The lifting screw of a milling machine sinks through a cast deck into the emulsion sump, and must be kept dry there and stopped at its lowest point. With the deck's top face as datum, the deck has a 48 mm bore through its 20 mm thickness, and the sump floor lies 224 mm down.

The screw ends in a 37 mm washer that comes down to 147 mm, onto a loose buffer ring, 34 mm in diameter and 20 mm high, with a 16 mm bore. The head of the screw that holds the washer, 13 mm in diameter and 8 mm high, hangs below it and enters that bore. Emulsion can rise to 90 mm below the datum, and spent oil trickles down the screw and must get out. A housing that stands on the deck has a 56 mm recess, 4.1 mm deep, to be centred on the screw's axis. If the end switch fails, weight and motor press down with 16.4 kN; 25 are made a year.

Everything here is round about one axis, so I turn the well from C45 bar as a closed cup. A welded tube would put a seam below the emulsion level.

The bore is 40 mm, 1.5 mm clear of the washer all round, and its floor lies 167 mm down to seat the buffer. A 47.92 mm pilot fits the deck. A rim above it, 55.95 mm across and 4 mm high, carries the load on the deck and centres the housing, with 0.1 mm left above it so that the housing rests on the deck.

The lowest 3 mm of the bore are narrowed to 35 mm, which holds the ring within 0.5 mm of the axis. In a plain 40 mm bore the ring could lie 3 mm off, and the screw head has only 1.5 mm of room in it. The working stroke ends 6 mm above the buffer, where the 8 mm head already stands 2 mm deep in the ring, so a ring that lay askew would be struck in normal work. A 45 degree bevel leads the ring into its seat, where a square ledge could hold it tilted. The bevel ends 5.5 mm above the floor, and the washer can't reach it, as the 8 mm head would meet the floor first.

At 16.4 kN the wall carries 16,400 / 460 mm² = 36 MPa beside the drain hole. The 8 mm floor, taken as a simply supported disc, sees about 100 MPa. Both suit C45. The 5 mm drain hole sits 80 mm down, its lower edge 7.5 mm above the highest emulsion, so oil runs out and no emulsion comes in.

The model, in build123d:

```python
"""Screw well. z points up along the screw's axis, and the deck's top face, the datum, lies at z = 295."""

import math
from build123d import *

Z_RANGE = (-215, 75)
OVERRUN = 2
RUN_OUT = 4  # at least, from where the end switch trips to the buffer: at full speed the drives stop in 2.1, and the sinking knee in 3.4
RIM_Z = 205
PEDESTAL_Z = 295
BUFFER_L = {"X": 33, "Y": 43, "Z": 20}  # rubber end stops
SLEEVE_Z = (436, 540)
Z_NUT_L, STOP_RING, STOP_WASHER = 78, 8, 4
Z_END = SLEEVE_Z[1] - Z_NUT_L - STOP_RING - (Z_RANGE[1] + OVERRUN + RUN_OUT)  # the screw's lower end, which meets both stops
WELL_FLOOR = Z_END - STOP_WASHER - BUFFER_L["Z"] + Z_RANGE[0] - OVERRUN - RUN_OUT
WELL_BORE = 40
WELL_SEAT, WELL_SEAT_H = 35, 3  # keeps the loose buffer clear of the stop screw's head
WELL_D = 48
WELL_RIM = 56
WELL_RIM_T = 4
CUT = Mode.SUBTRACT


def point(axis, along, across):
    u, v = across[:2]
    return Vector({"x": (along, u, v), "y": (u, along, v), "z": (u, v, along)}[axis])


def way(axis, sign=1):
    return point(axis, math.copysign(1, sign), (0, 0))


def sketch(axis, along, corners):
    """A face through corners (u, v) or (u, v, radius)."""
    spots = [point(axis, along, c) for c in corners]
    edges, ends = [], []
    for k, c in enumerate(corners):
        here, r = spots[k], c[2] if len(c) > 2 else 0
        back, on = (spots[k - 1] - here).normalized(), (spots[(k + 1) % len(spots)] - here).normalized()
        half = math.radians(back.get_angle(on)) / 2
        ends.append((here + back * (r / math.tan(half)), here + on * (r / math.tan(half))) if r else (here, here))
        if r:
            edges.append(Edge.make_three_point_arc(ends[-1][0], here + (back + on).normalized() * (r / math.sin(half) - r), ends[-1][1]))
    edges += [Edge.make_line(a[1], b[0]) for a, b in zip(ends, ends[1:] + ends[:1]) if (a[1] - b[0]).length > 1e-5]
    return Face(Wire.combine(edges, 1e-4)[0])


def rods(axis, start, end, centres, d, mode=Mode.ADD):
    add([Solid.make_cylinder(d / 2, abs(end - start), Plane(point(axis, start, c), z_dir=way(axis, end - start))) for c in centres], mode=mode)


def holes(axis, start, end, centres, d):
    rods(axis, start, end, centres, d, CUT)


def turned(profile, mode=Mode.ADD):
    """Revolves a half section of (diameter, z) or (diameter, z, radius) about z."""
    revolve(sketch("y", 0, [(p[0] / 2, *p[1:]) for p in profile]), Axis.Z, mode=mode)


low, top, pilot, rim = WELL_FLOOR - 8, PEDESTAL_Z + WELL_RIM_T, WELL_D - 0.08, WELL_RIM - 0.05
with BuildPart() as well:  # keeps the Z screw out of the sump and carries the knee's lower buffer
    turned([(0, low), (WELL_D - 3, low), (WELL_D - 1, low + 1), (WELL_D - 1, PEDESTAL_Z - 23), (pilot, PEDESTAL_Z - 22), (pilot, PEDESTAL_Z), (rim, PEDESTAL_Z), (rim, top - 0.5),
            (rim - 1, top), (WELL_BORE + 2, top), (WELL_BORE, top - 1), (WELL_BORE, WELL_FLOOR + WELL_SEAT_H + (WELL_BORE - WELL_SEAT) / 2),
            (WELL_SEAT, WELL_FLOOR + WELL_SEAT_H), (WELL_SEAT, WELL_FLOOR), (0, WELL_FLOOR)])
    holes("y", 0, WELL_D, [(0, RIM_Z + 10)], 5)  # spent oil runs over, higher than the sump can fill

result = well.part
```
